The moving end of a prosthetic thumb presses objects against the fingers.

Datum: its pivot axis; z toward the tip, x toward the gripping side.

- Pivot: a 3 mm pin, fixed in this part, running through a hub 8.5 mm wide and at most 4.6 mm in radius.
- Two steel levers, 1.5 mm thick, lie against the hub's sides from y = ±4.35 mm. They turn the part. Their tangs reach to z 17.5 mm and are bonded in.
- Two links, 1 mm thick, pull the levers by a pin through their free ends at x 8.5 mm, z 0.3 mm. They run between the levers, from y = ±3.1 to ±4.1 mm.
- Swing: 62°. Seen from this part, the arm that carries the hub, 5.8 mm thick, sweeps from -x round below the pivot to 8° above +x.
- A rubber pad covers the gripping side from z 16 mm to the tip. Its flat back lies at x 4 mm and has two barbed pegs at z 21 and 30 mm: 3 mm in diameter, 3 mm long, 3.9 mm over the barb.
- Load: 40 N on the pad, 30 mm from the pivot.
- Room: 45 mm from pivot to tip, 20 mm wide.
- 200 a year.

The load makes a moment of 40 × 30 = 1,200 N·mm at the pivot. The steel levers bring it in, so the nylon's task is to hold their tangs along a good length. Each lies in a pocket 1.8 mm deep, with 0.2 mm round its outline for adhesive. Powder printing scatters by about 0.2 mm: a pocket 1.6 mm deep, with 0.05 mm round the outline, can come out narrower than its lever. The adhesive is a thick two-part epoxy, which fills such gaps. Outside the pockets 2.35 mm of wall remains at the pivot.

A slot 8.7 mm wide clears the hub by 0.1 mm a side. The printer's scatter can use that up, so the slot's faces are dressed until an 8.7 mm gauge goes in. The gauge, with pins through both holes of the levers and a clamp across their free ends, then places them while their adhesive cures. The pivot hole is reamed to 2.98 mm in a jig, so the pin grips.

The pad's seat is a flat with two holes shaped like its barbed pegs. They place the pad and hold it while its adhesive cures. Such undercut holes would be awkward to mould, but powder printing in PA12 makes them at no extra cost.

Outside, the part is a smooth thumb shape, 39.5 mm from pivot to tip and 17.6 mm wide.

The model, in CadQuery:

```python
"""Thumb tip."""

import math
import cadquery as cq

TIGHT = -0.02
MAIN_PIN = 3
GAP = 0.25  # beside printed faces that move
PEG_D = 3
PEG_L = 3
PEG_BARB = 0.45
THUMB_PEGS = (21, 30)
LINK_T = 1
LINK_Y = 3.1
LINK_ROOM = LINK_Y + LINK_T + GAP
THUMB_CRANK, CRANK_T, CRANK_TANG = (8.5, 0.3), 1.5, 15
THUMB_BOSS_R = 6.2
THUMB_NOSE_R = 4.6
THUMB_ROWS = (
    (-7, -8, 6.8, 7.8, 3.4, 3.6, -1), (0, -9.8, 6.8, 8.5, 3.2, 3.6, -1), (5, -10.4, 6.4, 8.7, 3, 3.4, -1),
    (13, -8.5, 7.5, 8.8, 2.7, 2.8, 0), (20, -5, 10, 8.8, 2.5, 2.5, 2), (27, -2, 11, 8.2, 2.5, 2.4, 3),
    (33, -1.5, 9.4, 6.7, 2.4, 2.3, 2.5), (37.5, -1.3, 5.2, 4.2, 2.2, 2.2, 1.3), (39.5, -0.6, 1.6, 1.5, 2, 2, 0.4))
THUMB_PAD = ((12, 16.5), (4, 16), (4, 42))


def outline(view, *corners):
    """Draws anticlockwise round corners (x, y, r); r is negative in a hollow."""
    lines = []
    for (xa, ya, ra), (xb, yb, rb) in zip(corners, corners[1:] + corners[:1]):
        out = math.atan2(yb - ya, xb - xa) - math.acos((ra - rb) / math.hypot(xb - xa, yb - ya))
        c, s = math.cos(out), math.sin(out)
        lines.append(((xa + ra * c, ya + ra * s), (xb + rb * c, yb + rb * s)))
    view = view.moveTo(*lines[0][0])
    for (_, end), (start, _) in zip(lines, lines[1:] + lines[:1]):
        view = view.lineTo(*end).tangentArcPoint(start, relative=False)
    return view.close()


def blend(rows, t):
    """The row at t, on curves that pass through all rows and never overshoot them."""
    k = min(int(t), len(rows) - 2)
    t, out = t - k, []
    for column in zip(*rows):
        steps = [b - a for a, b in zip(column, column[1:])]
        slopes = [steps[0], *(2 * p * q / (p + q) if p * q > 0 else 0 for p, q in zip(steps, steps[1:])), steps[-1]]
        out.append(column[k] + t * t * (3 - 2 * t) * steps[k] + t * (1 - t) * ((1 - t) * slopes[k] - t * slopes[k + 1]))
    return out


def oval(z, x0, x1, half, n0, n1, mid):
    """A section across z. Fullness 2 is an ellipse, 6 nearly square."""
    edges = []
    for deep, n in ((x0 - mid, n0), (x1 - mid, n1)):
        points = []
        for k in range(13):
            c, s = math.cos(math.radians(15 * k)), math.sin(math.radians(15 * k))
            size = (abs(c) ** n + abs(s) ** n) ** (1 / n)
            points.append(cq.Vector(mid + deep * s / size, half * c / size, z))
        tangents = [cq.Vector(s * deep * math.pi / 12, 0, 0) for s in (1, -1)]
        edges.append(cq.Edge.makeSpline(points, tangents, parameters=list(range(13)), scale=False))
    return cq.Wire.assembleEdges(edges)


def skin(rows):
    """A smooth solid through rows."""
    return cq.Solid.makeLoft([oval(*blend(rows, k / 2)) for k in range(2 * len(rows) - 1)])


def peg(x, z):
    """The room of a barbed peg that places a pad on its segment and holds it while its adhesive cures"""
    return (
        cq.Workplane("XZ")
        .polyline([
            (0, 0), (0, PEG_D / 2), (-PEG_L / 2, PEG_D / 2), (-PEG_L / 2, PEG_D / 2 + PEG_BARB),
            (-PEG_L, (PEG_D - 0.4) / 2), (-PEG_L, 0)])
        .close()
        .revolve(360, (0, 0), (1, 0))
        .translate((x, 0, z))
    )


def crank_outline(view, play=0):
    return outline(view, (0, 0, 3.8 + play), (*THUMB_CRANK, 2.6 + play), (5.8, 7, play - 3), (0, CRANK_TANG, 2.5 + play))


side = cq.Workplane("XZ")

envelope = side.circle(THUMB_BOSS_R).extrude(10, both=True).union(
    side.polyline([(0, 0), (14, 15), (14, 45), (-14, 45), (-14, -1)]).close().extrude(10, both=True)
)
part = cq.Workplane(obj=skin(THUMB_ROWS)).intersect(envelope)

# Slot for the hub and the links, dressed to a gauge after printing
slot = cq.Workplane("XZ").circle(THUMB_NOSE_R + GAP).extrude(LINK_ROOM, both=True).union(
    cq.Workplane("XZ")
    .polyline([(-14, -9), (14, -9), (14, 7), (4, 2.5), (-14, -0.6)])
    .close()
    .extrude(LINK_ROOM, both=True)
)
part = part.cut(slot)

for s in (-1, 1):  # pockets of the cranks, with room for the printer's scatter and the adhesive
    origin, depth = (0, s * LINK_ROOM, 0), -s * (CRANK_T + 0.3)
    pocket = crank_outline(cq.Workplane("XZ", origin=origin), 0.2).extrude(depth).union(
        cq.Workplane("XZ", origin=origin)
        .polyline([(-4.05, -9), (12, -9), (12, 0), (-4.05, 0)])
        .close()
        .extrude(depth)
    )
    part = part.cut(pocket)

thumb_pad_zone = (
    cq.Workplane("XZ")
    .polyline([(14, THUMB_PAD[0][1]), (14, THUMB_PAD[-1][1]), *THUMB_PAD[::-1]])
    .close()
    .extrude(10, both=True)
)
part = part.cut(thumb_pad_zone)
for z in THUMB_PEGS:
    part = part.cut(peg(THUMB_PAD[1][0], z))

part = part.cut(cq.Workplane("XZ").circle((MAIN_PIN + TIGHT) / 2).extrude(10, both=True))

result = part
```
